The chest and belly of a waitress-shaped robot are one shell, the front half of a torso that leans back 12 degrees. Measure down the leaning centreline from the shoulder axis. The torso is up to 270 mm wide and reaches 101 mm ahead of the seam. Arm tubes of 20 mm leave through the seam at the datum. The frame offers an M3 thread behind the chest, about 79 mm down, under a stick-on sign that must lie flat, and two M4 threads 342 mm down, 65 degrees to each side of the front; these may be 1.5 mm out of place, and their button-head screws come with washers 14 mm wide and 1.5 mm thick. A loudspeaker with a 46 mm opening sits behind the wall, 268 mm down. The skirt hides everything below about 323 mm at the front. Guests may push on the chest with 60 N. Indoors, wiped daily, 200 a year.

The shell is large, curved and needed only 200 times a year, so I form it from ABS sheet with a 3 mm wall and paint it. Splitting the torso at its widest line lets the half leave its mould forward. The chest's sections are almost square, so their sides would come out nearly parallel; they lean inward slightly toward the front to release.

One screw locates and the others follow. The chest screw has a 3.4 mm countersunk hole, so the sign lies flat over it. The two lower holes are 7.5 mm round M4 screws, which gives 1.75 mm each way for a frame that may be 1.5 mm out. The 14 mm washers must be fitted: a screw's own head is 7.6 mm wide and would pull through.

The shell runs 355 mm down, so its edge is tucked into the skirt. Thirty-seven 3 mm holes let the sound out, all within a 45 mm circle, inside the loudspeaker's opening. Half holes of 22 mm at the seam clear the arm tubes.

The model, in FreeCAD:

```python
"""Torso front."""

import math

import FreeCAD as App
import Part
from FreeCAD import Vector

SPOKES = 32  # points round a section
BOND, COAT = 0.15, 0.1  # half the gap between the torso's halves at the seam, and room for the paint under a screw
LEAN = 12  # the torso leans back, and is parted along that lean
SHOULDER = Vector(184, 120, 1215)
TORSO_PLANE = App.Placement(Vector(0, SHOULDER.y, SHOULDER.z), App.Rotation(Vector(1, 0, 0), -LEAN))
TORSO = [  # in the leaning axes, from the shoulders
    (-375, 102, -79, 103, 0, 2),
    (-340, 102, -77, 98, 0, 2),
    (-305, 102, -75, 92, 0, 2),
    (-260, 103, -73, 91, 0, 2.1),
    (-210, 108, -74, 98, 0, 2.4),
    (-160, 117, -80, 108, 0, 2.7),
    (-110, 126, -90, 116, 0, 3),
    (-60, 132, -101, 119, 0, 3.2),
    (-20, 135, -98, 116, 0, 3.3),
    (10, 135, -83, 110, 0, 3.2),
    (35, 128, -63, 103, 0, 2.9),
    (52, 112, -49, 96, 0, 2.6),
    (68, 82, -38, 88, 0, 2.3),
    (85, 57, -31, 77, 0, 2.1),
    (102, 51, -29, 71, 0, 2),
]
TORSO_WALL, TORSO_DRAFT = 3, 0.06
TORSO_BELOW, TORSO_ABOVE = 355, 88  # its lower edge is tucked into the skirt
FLOAT_HOLE = 7.5
TORSO_SCREW_AT, TORSO_SCREWS = -342, (65, -65)
TUBE_D = 20
CHEST_POST_Z = 1158
SPEAKER_AT = -268
GRILLE_D, GRILLE = 3, ((0, 1), (7, 6), (14, 12), (21, 18))  # radius and count


def eased(rows, count):
    """Rows at even steps on smooth curves through the given ones."""
    steps = [math.dist(a[:4], b[:4]) for a, b in zip(rows, rows[1:])]
    rates = [[(v - u) / h for u, v in zip(a, b)] for a, b, h in zip(rows, rows[1:], steps)]
    slopes = [rates[0], *([(p * g + q * h) / (h + g) for p, q in zip(a, b)] for a, b, h, g in zip(rates, rates[1:], steps, steps[1:])), rates[-1]]
    out = []
    for i in range(count):
        s, k = i * sum(steps) / (count - 1), 0
        while k < len(steps) - 1 and s > steps[k]:
            s, k = s - steps[k], k + 1
        t, h = s / steps[k], steps[k]
        out.append([(1 + 2 * t) * (1 - t) ** 2 * a + t * (1 - t) ** 2 * h * p + t * t * (3 - 2 * t) * b + t * t * (t - 1) * h * q
                    for a, b, p, q in zip(rows[k], rows[k + 1], slopes[k], slopes[k + 1])])
    return out


def oval(n):
    """Points round a unit superellipse."""
    turns = [(math.cos(k * math.tau / SPOKES), math.sin(k * math.tau / SPOKES)) for k in range(SPOKES)]
    return [(c / (r := (abs(c) ** n + abs(s) ** n) ** (1 / n)), s / r) for c, s in turns]


def level_rings(rows, count, draft=0):
    """Level sections, each starting at the front; with draft, both halves lean in from the widest line."""
    return [[Vector(half * s * (1 - draft * abs(c) * (1 - abs(c))), mid - c * (mid - front if c > 0 else back - mid), z) for c, s in oval(n)]
            for z, half, front, back, mid, n in eased(rows, count)]


def inset_rings(rings, inset):
    """The sections moved inward, square to the surface; the end ones stay level."""
    out, last = [], len(rings) - 1
    for k, ring in enumerate(rings):
        before, after = rings[max(k - 1, 0)], rings[min(k + 1, last)]
        normals = [(ring[(j + 1) % SPOKES] - ring[j - 1]).cross(after[j] - before[j]).normalize() for j in range(SPOKES)]
        points = [p - n * inset for p, n in zip(ring, normals)]
        if k in (0, last):
            z = sum(p.z for p in points) / SPOKES
            points = [Vector(p.x, p.y, z) for p in points]
        out.append(points)
    return out


def lofted(rings, inset=0):
    wires = []
    for ring in inset_rings(rings, inset):
        curve = Part.BSplineCurve()
        curve.interpolate(Points=ring, PeriodicFlag=True, Parameters=[float(k) for k in range(SPOKES + 1)])
        wires.append(Part.Wire([curve.toShape()]))
    return Part.makeLoft(wires, True, False, False, 8)


TORSO_RINGS = level_rings(TORSO, 36, draft=TORSO_DRAFT)


def spot(body, inside, way):
    """Where a line from inside leaves a body: the point on its surface, and the way outward there."""
    side = max(body.Faces, key=lambda f: f.Area)
    line = Part.makeLine(inside, inside + way * 200)
    point = line.distToShape(side)[1][0][0]
    normal = side.Surface.normal(*side.Surface.parameter(point))
    return point, normal if normal.dot(way) > 0 else normal * -1


def bearing_of(degrees):
    """The level direction so many degrees from the front toward the robot's left."""
    return Vector(math.sin(math.radians(degrees)), -math.cos(math.radians(degrees)), 0)


AHEAD = Vector(0, -1, 0)
SIDES = (1, -1)
CLEARANCE = {3: 3.4, 4: 4.5, 5: 5.5, 6: 6.6, 8: 9}
COUNTERSINK = {3: 6.8, 4: 9.1}  # ISO 10642


def ring_of(pcd, count):
    return [(pcd / 2 * math.cos(a), pcd / 2 * math.sin(a)) for a in (math.radians(360 * k / count) for k in range(count))]


def drills(mouth, out, d, depth, sink=0):
    """What a hole takes out of a piece."""
    cutters = [Part.makeCylinder(d / 2, depth + 3, mouth - out * depth, out)]
    if sink:
        deep = (sink - d) / 2
        cutters.append(Part.makeCone(d / 2, sink / 2, deep, mouth - out * deep, out))
        cutters.append(Part.makeCylinder(sink / 2, 3, mouth, out))
    return cutters


# In the torso's leaning axes, with the half holes for the arm tubes
painted = lofted(TORSO_RINGS, -COAT)
cutters = []
for a in TORSO_SCREWS:
    mouth, out = spot(painted, Vector(0, 0, TORSO_SCREW_AT), bearing_of(a))
    cutters += drills(mouth, out, FLOAT_HOLE, TORSO_WALL + 1)

chest = TORSO_PLANE.inverse().multVec(Vector(0, SHOULDER.y, CHEST_POST_Z))
ahead = TORSO_PLANE.Rotation.inverted().multVec(AHEAD)
mouth, _ = spot(painted, chest, ahead)
cutters += drills(mouth, ahead, CLEARANCE[3], TORSO_WALL + 1, sink=COUNTERSINK[3])

for side in SIDES:
    cutters += drills(Vector(side * (TORSO[8][1] + 1), 0, 0), Vector(side, 0, 0), TUBE_D + 2, 12)

GRILLE_HOLES = [(x, SPEAKER_AT + z) for radius, count in GRILLE for x, z in ring_of(2 * radius, count)]
for x, z in GRILLE_HOLES:
    cutters.append(Part.makeCylinder(GRILLE_D / 2, 120, Vector(x, 0, z), Vector(0, -1, 0)))

half = Part.makeBox(400, 300 - BOND, TORSO_BELOW + TORSO_ABOVE, Vector(-200, -300, -TORSO_BELOW))
front = lofted(TORSO_RINGS).common(half).cut(lofted(TORSO_RINGS, TORSO_WALL))
front = front.cut(cutters)

result = front
Part.show(result)
```
